A hand-pushed turnstile rotor has to settle at three positions, 120° apart, and finish each turn by itself once past halfway, in both directions. This part sits on the rotor's 25 mm shaft, driven by two opposite 8 mm keys that reach 15.5 mm from the axis, and is pinned to a lock wheel beside it. A 19 mm roller is pressed toward the shaft with roughly 300 N; its centre may move between 39.5 mm from the axis at rest and 59.3 mm. At one of the three rests, both keys lie in line with this roller. A second roller of the same size, 60° round, works a damper and must be pushed outward as the rotor comes to rest. Users push 245 mm from the axis, and should need no more than 40 N. 500 a year, for many passages a day.

Three rests and a push-through at 60° give three hollows with three lobes between them. Because the second roller stands 60° round, it climbs a lobe just as the first drops into a hollow, so one profile serves both.

The profile rises from 30 mm to about 50 mm. Lifting the roller 19.8 mm over 60° takes 300 × 0.0198 / 1.047 = 5.7 N m on average, or 23 N at the user's hand. Curved flanks keep the torque nearly even. The hollows have a 10 mm radius, just over the roller's 9.5 mm, so the roller drops right to the bottom and centres the rotor. The lobe tips are rounded to 4 mm.

Rollers wear a soft edge, so it is 16MnCr5, 10 mm thick, cut by laser, milled and case-hardened. Three 6 mm pin holes sit under the lobes, where there is most metal.

The part in CadQuery (millimetres):

```python
"""Cam. Three hollows centre the rotor; the flanks give a nearly even torque up to the lobes."""

from math import cos, radians, sin
import cadquery as cq

SHAFT_D = 25
CAM = 10
HOLLOW_R = 30
LOBE_R = 50
HOLLOW = 10
CAM_PINS = [(31 * cos(radians(a)), 31 * sin(radians(a))) for a in (0, 120, 240)]
KEY = (8, 7, 19.6)
KEYWAY_TOP = 15.8


def polar(r, angle):
    return r * cos(radians(angle)), r * sin(radians(angle))


def keyed_bore():
    bore = cq.Workplane("XY").circle(SHAFT_D / 2).extrude(CAM)
    return bore.union(cq.Workplane("XY").rect(2 * KEYWAY_TOP, KEY[0]).extrude(CAM))


edge = cq.Vector(HOLLOW_R + HOLLOW, 0) + cq.Vector(*polar(HOLLOW, 155))
lobe = [
    cq.Edge.makeTangentArc(cq.Vector(edge.x, -edge.y), cq.Vector(*polar(1, -65)), cq.Vector(*polar(LOBE_R, -60))),
    cq.Edge.makeThreePointArc(cq.Vector(edge.x, -edge.y), cq.Vector(HOLLOW_R, 0), edge),
    cq.Edge.makeTangentArc(edge, cq.Vector(*polar(1, 65)), cq.Vector(*polar(LOBE_R, 60))),
]
plan = cq.Wire.assembleEdges(
    [e.rotate(cq.Vector(0, 0, 0), cq.Vector(0, 0, 1), turn) for turn in (60, 180, 300) for e in lobe]
)
cam = (
    cq.Workplane("XY")
    .add(plan)
    .toPending()
    .extrude(CAM)
    .edges("|Z")
    .filter(lambda e: cq.Vector(e.Center().x, e.Center().y).Length > LOBE_R - 1)
    .fillet(4)
    .cut(keyed_bore())
)
cam = cam.faces(">Z").workplane(origin=(0, 0, 0)).pushPoints(CAM_PINS).hole(6)

result = cam
```
